This part holds a band pulley's bearings off the beam beneath.

- Above it is the inner ring of a ball bearing, 25 mm bore and 33.6 mm outside. The bearing's outer ring turns and must not be touched.
- Below it, 5 mm lower, is the beam's flat steel top.
- A 25 mm axle passes through the bearing and ends 4.5 mm below it. The axle is turned by hand to tension the band, and must not bind.
- An M10 bolt through the axle, 4 mm off the axle's centre, clamps the whole stack with up to 30 kN.
- Needed: 24 a year.

Everything the bolt clamps passes through this ring, so its area counts. With a 25.2 mm bore and 32 mm outside it has 305 mm², and 30 kN gives 98 MPa on average. The bolt pulls 4 mm off centre, so 120 N m also bends the ring: over its section modulus of 1980 mm³ that adds 61 MPa on the bolt's side, 159 MPa in all. Plain S235, which yields at 225 MPa in bar of this size, is enough.

The bore leaves 0.1 mm a side round the axle: it keeps the ring central, yet lets the axle turn. The outside stays 0.8 mm a side within the bearing's inner ring, well away from the part that spins. The length is the 5 mm between bearing and beam. It is faced, bored and parted off from bar on the lathe, which gives two parallel ends.

CAD program (FreeCAD, mm):

```python
"""Pulley spacer."""

import FreeCAD as App
import Part
from FreeCAD import Vector

RISER_TOP = 465
SADDLE_T = 20
BEAM_H = 200
BEAM_LOW = RISER_TOP + SADDLE_T
BEAM_TOP = BEAM_LOW + BEAM_H
PULLEY_BEARING = (25, 52, 15)
BAND_W = 30
BAND_Z = BEAM_TOP + 20

bore = PULLEY_BEARING[0] + 0.2
outside = 32
width = BAND_Z - BAND_W / 2 - BEAM_TOP

result = Part.makeCylinder(outside / 2, width).cut(Part.makeCylinder(bore / 2, width))
Part.show(result)
```
